In a walking robot's hip, this part ties the body of the roll drive to the yoke that carries the leg. Measure back along the roll axis from the hip centre. The yoke offers a flat face at 81 mm, with M5 threads 60 mm above the axis at ±30 mm and 70 mm above it at ±23 mm, and two 6 mm dowel holes 65 mm above it at ±11 mm, which are reamed through yoke and part together once the two are screwed up and marked as a pair. The drive's body is 96.94 mm across; its 101 mm collar lies from 81 to 84 mm and has a flat 49.4 mm from the axis, facing 22.5 degrees to the right of straight up, seen from behind. Eight M4 threads ring the body at 90 mm, the first in line with the flat. A cowl, 124 mm across, begins at 115 mm; it is bonded to the drive once this part is on. The part carries 178 N m peak about the axis and up to 1.7 kN across it, up or down, and holds a tie cradle for an 8 mm cable on its outer side. We need 40 a year, for left and right hips.

The drive has to be held round its body and hung from a face above it, so the part is a ring with a lug, milled from 17 mm of 7075. The ring is 110 mm outside and 97 mm inside. Its 6.5 mm wall sinks the M4 heads, which are 2.5 mm deep.

It slides over the drive from behind until a 3 mm pocket meets the collar. The flat in that pocket clocks the drive. Six of the eight radial threads are used, because the lug covers the upper two. At peak each screw sees 178 / (6 × 0.0485) = 610 N.

The lug rises to 76 mm above the axis and takes four M5 screws and two 6 mm dowels. A 12 mm radius leads it into the ring. Both flanks have an M3 thread for the cable cradle, so one piece serves either hip.

The part in build123d (millimetres):

```python
"""Roll mount."""

import math
from dataclasses import dataclass
from functools import cache
from build123d import *

PITCH = {2: 0.4, 2.5: 0.45, 3: 0.5, 4: 0.7, 5: 0.8, 6: 1.0, 8: 1.25}
CLEAR = {2: 2.4, 2.5: 2.9, 3: 3.4, 4: 4.5, 5: 5.5, 6: 6.6, 8: 9.0}  # ISO 273, medium
SUNK_HEAD = 2.24  # ISO 10642, in diameters
TUBE_BEARINGS = {"MR117": (7, 11, 3), "679": (9, 14, 3), "6701": (12, 18, 4)}
BALL_BEARINGS = {"6801": (12, 21, 5), "6802": (15, 24, 5), "6803": (17, 26, 5), "6804": (20, 32, 7), "6805": (25, 37, 7)} | TUBE_BEARINGS
LEAD_IN = 0.4
RUN = 1.0  # between links that turn past each other


@dataclass(frozen=True)
class Drive:
    """One size of joint drive. Its axis is Z, its output face lies at z = 0, and depths count back from there."""

    name: str
    od: float  # housing
    flange: float  # thickness of the output flange
    recess: float  # pilot recess in the output face
    link: tuple  # screws in the output face: circle, thread, count
    rim: tuple  # radial screws in the flange and in the housing: thread, count
    pad: tuple  # two screws in the flat on the housing: thread, spacing
    bore: float  # output bearing
    race: float
    race_width: float
    gear_width: float  # room for the reducer: the long cup of a high-torque strain wave set, and 1 mm
    spline_d: float  # outside and width of the circular spline, or of the ring gear's flange
    spline: float
    cup: float  # flexspline or planet carrier
    gear: tuple  # screws through bearing and reducer: circle, thread, count, length
    boss: tuple  # screws from the flange into the reducer's output: circle, thread, count, length
    pins: tuple  # a spring pin between each two of those screws: circle, diameter, length
    bearing: str  # of the rotor
    tube_bearing: str  # in the cover
    stator: tuple  # outside, bore, stack
    cover: float
    board: float
    back: tuple  # cover screws: thread, length
    brake: float  # outside, or 0
    hub: str  # far-side bearing on the cover, or ""
    ratio: int
    rated: float
    peak: float
    grams: tuple  # stator, rotor, fixed gear, output gear, input gear, outer race, inner race, reducer case or planet

    planetary = property(lambda s: s.ratio == 20)
    flange_d = property(lambda s: (s.bore if s.planetary else s.od - 2) + 1)
    front = property(lambda s: s.flange + RUN)
    gear_at = property(lambda s: s.front + s.race_width)
    wall_at = property(lambda s: s.gear_at + s.gear_width)
    shaft = property(lambda s: BALL_BEARINGS[s.bearing][0])
    shaft_bore = property(lambda s: max(s.shaft - 4, s.tube + 0.5))
    seat = property(lambda s: BALL_BEARINGS[s.bearing][1])
    width = property(lambda s: BALL_BEARINGS[s.bearing][2])
    bearing_at = property(lambda s: s.wall_at + SEAL_WIDTH + SHOULDER)
    motor_at = property(lambda s: s.bearing_at + s.width)
    stack_at = property(lambda s: s.motor_at + 1 + END_TURNS)
    shield_at = property(lambda s: s.stack_at + s.stator[2] + END_TURNS + 2)
    cover_at = property(lambda s: s.shield_at + SHIELD)
    hub_end = property(lambda s: s.shield_at - SPIGOT + s.width + SHOULDER)
    disc_at = property(lambda s: s.cover_at + BRAKE_WIDTH + BRAKE_PLATE)
    encoder_at = property(lambda s: s.disc_at + LINING + AIR_GAP + BRAKE_PLATE if s.brake else s.hub_end + 1)
    encoder_bore = property(lambda s: s.shaft - (2 if s.brake else 1))
    board_at = property(lambda s: s.encoder_at + ENCODER_WIDTH + READ_GAP + sum(READER))
    post = property(lambda s: round(s.board_at - s.cover_at))
    floor_at = property(lambda s: s.board_at + BOARD + HEAT_PAD)
    length = property(lambda s: s.floor_at + (COVER_END + 0.5 * s.planetary if s.hub else COVER_WALL))
    collar = property(lambda s: s.od + (2 if s.planetary else 4))
    collar_flat = property(lambda s: s.od / 2 + (0.4 if s.planetary else 0.9))
    stop_at = property(lambda s: s.wall_at - 3 if s.planetary else s.front + COLLAR_WIDTH)
    rim_at = property(lambda s: s.front + RIM_SETBACK)
    pad_at = property(lambda s: (s.wall_at + s.motor_at) / 2)
    pad_r = property(lambda s: s.od / 2 - PAD_DEPTH)
    back_circle = property(lambda s: (s.od + s.stator[0]) / 2)
    boss_d = property(lambda s: s.pins[0] + s.pins[1] + 2)
    web = property(lambda s: s.race_width // 3)
    kind = property(lambda s: {32: "Small", 55: "Large", 80: "Heavy"}[s.board])
    socket = property(lambda s: SOCKETS[s.kind])
    lead = property(lambda s: 1.9 if s.od > 50 else 0.9)  # a phase wire in PTFE: 1.5 or 0.2 square millimetres
    lead_bore = property(lambda s: 3.2 if s.od > 50 else 2.2)
    band = property(lambda s: 4 if s.od > 50 else 3.5)  # width of an encoder ring
    encoder = property(lambda s: s.tail + 4 * s.band + 2)
    tail = property(lambda s: BALL_BEARINGS[s.tube_bearing][0])  # of the output tube
    tube = property(lambda s: s.tail + 1)
    tube_bore = property(lambda s: s.tube - 2 * TUBE_WALL)
    tube_end = property(lambda s: s.floor_at + BALL_BEARINGS[s.tube_bearing][2])
    cover_hole = property(lambda s: BALL_BEARINGS[s.tube_bearing][1] - 1.5)
    race_bore = property(lambda s: s.tube + (3 if s.od > 50 else 2))
    tube_seal = property(lambda s: (max(s.shaft - 1, s.tube + 4), 3))  # outside, width
    socket_at = property(lambda s: s.board_at - s.socket[2] / 2)
    wall_cutter = property(lambda s: 8 if s.od > 90 else 6)
    window_cutter = property(lambda s: 6 if s.kind == "Heavy" else 4)
    socket_y = property(lambda s: s.socket[1] / 2 + (1.0 if s.kind == "Large" else 0.3))  # the XT30 has a lug beside its body
    mouth = property(lambda s: round(math.sqrt((s.board / 2) ** 2 - (s.socket_y + s.socket[1] / 2) ** 2), 1))
    pole_x = property(lambda s: s.mouth - POLES[s.kind][1])


SEAL_WIDTH = 3.0
SHOULDER = 1.0
END_TURNS = 3.0
SHIELD = 2.0
SPIGOT = 1.0
TUBE_WALL = 1.0
BRAKE_WIDTH = 6.0
BRAKE_PLATE = 1.2
LINING = 1.4
AIR_GAP = 0.2
ENCODER_WIDTH = 4.0
READ_GAP = 0.5
READER = (2.5, 1.0, 1.0)
BOARD = 1.6
HEAT_PAD = 2.4
COVER_END = 3.0
COVER_WALL = 1.5
RIM_SETBACK = 9.0
PAD_DEPTH = 2.0
COLLAR_WIDTH = 3.0
SOCKETS = {"Small": (6.5, 12.0, 2.2, 14, 4.5), "Large": (9.0, 13.6, 5.2, 20, 6.3), "Heavy": (18.2, 20.0, 8.2, 22, 7.8)}  # length, width, height; the grip and the nose of its plug
POLES = {"Large": (1.9, 13.1, (4.4, -0.6)), "Heavy": (2.7, 16.35, (5.85, -1.35))}
SADDLE_SCREWS = (55, 78, 128, 155)  # degrees to each side, round the housing of the largest drive
D25 = Drive("25", 97, 9, 50, (64, 5, 8), (4, 8), (), 85, 64, 12, 25, 85, 10, 63, (75, 4, 12, 40), (32, 5, 6, 20), (36, 4, 18), "6804", "6701", (85, 58, 12), 85, 80, (3, 12), 56, "", 80, 82, 178, (299, 82, 183, 96, 68, 195, 139, 76))
MOUNT_CRADLE_TURN = 30
ROLL_FACE = 71
ROLL_RING = 110
ROLL_LUG = 17
LUG_SCREWS, LUG_DOWELS, LUG_SPAN = [(way * x, h) for way in (1, -1) for x, h in ((30, 60), (23, 70))], [(-11, 65), (11, 65)], (51, 76)
FRONT = Plane.XZ
Y = (0, 1, 0)
Z = (0, 0, 1)
BACK_Y = (0, -1, 0)
CUT = Mode.SUBTRACT


def polar(r, angle, x=0.0, y=0.0):
    return (x + r * math.cos(math.radians(angle)), y + r * math.sin(math.radians(angle)))


def spot(origin, out, x=None):
    """The place of a hole or screw: its Z points out of the work."""
    return Plane(origin, x_dir=x, z_dir=out).location


def radial(d, count, z, start=0.0):
    """Places round a cylinder about Z that look outward."""
    return [spot((*polar(d / 2, a), z), (*polar(1, a), 0), (0, 0, 1)) for a in (start + 360 * k / count for k in range(count))]


def moved(frame, places):
    return [frame * p for p in places]


def chamfered(points):
    """An outline whose points (a, b, c) have a chamfer c."""
    out = []
    for before, p, after in zip(points[-1:] + points[:-1], points, points[1:] + points[:1]):
        for q in (before, after) if len(p) == 3 else (p,):
            share = p[2] / math.dist(p[:2], q[:2]) if len(p) == 3 else 0
            out.append((p[0] + (q[0] - p[0]) * share, p[1] + (q[1] - p[1]) * share))
    return out


def turned(points, at=Location(), mode=Mode.ADD):
    """Revolves the outline (diameter, z) or (diameter, z, chamfer) about Z of the place at."""
    plane = Plane(at * Plane.XZ.location)
    with BuildSketch(plane) as section:
        Polygon(*chamfered([(p[0] / 2, *p[1:]) for p in points]), align=None)
    revolve(section.sketch, Axis(at), mode=mode)


def outline(points, radius=0.0):
    """A face through points (a, b) or (a, b, corner radius); the others take radius."""
    edges, corners = [], []
    for before, p, after in zip(points[-1:] + points[:-1], points, points[1:] + points[:1]):
        at, r = Vector(*p[:2]), p[2] if len(p) == 3 else radius
        u, v = (Vector(*before[:2]) - at).normalized(), (Vector(*after[:2]) - at).normalized()
        half = math.radians(u.get_angle(v)) / 2
        corners.append((at + u * (r / math.tan(half)), at + (u + v).normalized() * (r / math.sin(half) - r), at + v * (r / math.tan(half))) if r else (at,))
    for corner, following in zip(corners, corners[1:] + corners[:1]):
        if len(corner) == 3:
            edges.append(Edge.make_three_point_arc(*corner))
        if (corner[-1] - following[0]).length > 1e-6:
            edges.append(Edge.make_line(corner[-1], following[0]))
    face = Face(Wire(edges))
    return face if face.normal_at().Z > 0 else -face


def both_sides(points):
    """A half outline, and its mirror image about the second axis."""
    return points + [(-p[0], *p[1:]) for p in reversed(points) if p[0]]


def prism(faces, plane, start, end, mode=Mode.ADD):
    """Extrudes faces, drawn in the plane, from start to end along its normal."""
    with BuildSketch(plane.offset(start)) as sketch:
        add(faces)
    extrude(sketch.sketch, end - start, dir=plane.z_dir, mode=mode)


def disc(d, x=0.0, y=0.0):
    return Face(Wire.make_circle(d / 2, Plane((x, y, 0))))


def oblong(x0, x1, y0, y1, radius):
    return outline([(x0, y0), (x1, y0), (x1, y1), (x0, y1)], radius)


def rounded(shape, radius, hollow=False):
    """The faces of shape with their sharp corners rounded: the outer ones, or the hollow ones."""

    def filled(face, v):
        return sum(face.is_inside((*polar(0.2, a + 1, v.X, v.Y), 0)) for a in range(0, 360, 10))

    faces = []
    for face in shape.faces():
        corners = [v for v in face.vertices() if (filled(face, v) > 19 if hollow else filled(face, v) < 17)]
        faces.append(face.fillet_2d(radius, corners) if corners else face)
    return faces


def blend(radius, first, *others):
    """One face from several, with a cutter's radius in the corners between them."""
    return rounded(first + list(others), radius, True)[0]


def drive_seat(s, at, mouth, end, lead_in=LEAD_IN):
    """A bore for the drive that lies at the place at, between two depths. The housing's collar stops in a pocket at its mouth, and the collar's flat clocks it."""
    pocket = disc(s.collar + 0.4) & oblong(-s.od, s.collar_flat + 0.1, -s.od, s.od, 0)
    prism(pocket, Plane(at), -mouth, -s.stop_at, CUT)
    edge = [(s.od + 2 * lead_in, -s.stop_at), (s.od, -s.stop_at - lead_in)] if lead_in else [(s.od, -s.stop_at)]
    turned([(0, -s.stop_at), *edge, (s.od, -end), (0, -end)], at, CUT)


@cache
def cutter(*points):
    with BuildPart() as tool:
        turned([(0, points[0][1]), *points, (0, points[-1][1])])
    return tool.part


def bore_out(places, *points):
    with Locations(*places):
        add(cutter(*points), mode=CUT)


def drill(places, d, depth):
    bore_out(places, (d, 0.5), (d, -depth))


def tap(places, thread, depth, blind=True):
    """Tapped holes; a blind one is drilled two pitches deeper."""
    core = thread - PITCH[thread]
    bore_out(places, (thread, 0.5), (thread, -depth), *([(core, -depth), (core, -depth - 2 * PITCH[thread])] if blind else []))


def ream(places, d, depth, blind=False):
    """Reamed holes; a blind one ends in the drill's point."""
    bore_out(places, (d, 0.5), (d, -depth), *([(d - 0.2, -depth), (0.4, -depth - 0.3 * (d - 0.2))] if blind else []))


def countersink(places, thread, depth):
    top = SUNK_HEAD * thread
    bore_out(places, (top + 1, 0.5), (CLEAR[thread], (CLEAR[thread] - top) / 2), (CLEAR[thread], -depth))


def case_holes(s, d, angles=SADDLE_SCREWS):
    if s.planetary:
        return [radial(d, 1, -s.pad_at, side * a)[0] for a in angles for side in (1, -1)]
    return radial(d, s.rim[1], -s.rim_at)


ROLL_DRIVE = spot((0, ROLL_FACE, 0), BACK_Y, Z) * Rot(0, 0, 22.5)
LUG_FACE = ROLL_FACE + D25.front


def lug_holes(back, places=LUG_SCREWS):
    return [spot((x, back, h), Y) for x, h in places]


def mount_holes():
    return moved(ROLL_DRIVE, case_holes(D25, ROLL_RING)[1:-1])


def mount_cradle(side):
    return spot((side * ROLL_RING / 2, LUG_FACE + ROLL_LUG / 2, 0), (side, 0, 0), (0, *polar(1, MOUNT_CRADLE_TURN - 90)))


with BuildPart() as mount:
    prism(blend(12, disc(ROLL_RING), outline(both_sides([(45, 25), (33, LUG_SPAN[1], 7)]))), FRONT, -LUG_FACE, -LUG_FACE - ROLL_LUG)
    drive_seat(D25, ROLL_DRIVE, D25.front, D25.front + ROLL_LUG)
    countersink(mount_holes(), 4, 8)
    tap([mount_cradle(side) for side in (1, -1)], 3, 7, False)
    ream(lug_holes(LUG_FACE + ROLL_LUG, LUG_DOWELS), 6, ROLL_LUG + 1)
    drill(lug_holes(LUG_FACE + ROLL_LUG), CLEAR[5], ROLL_LUG + 1)

result = mount.part
```
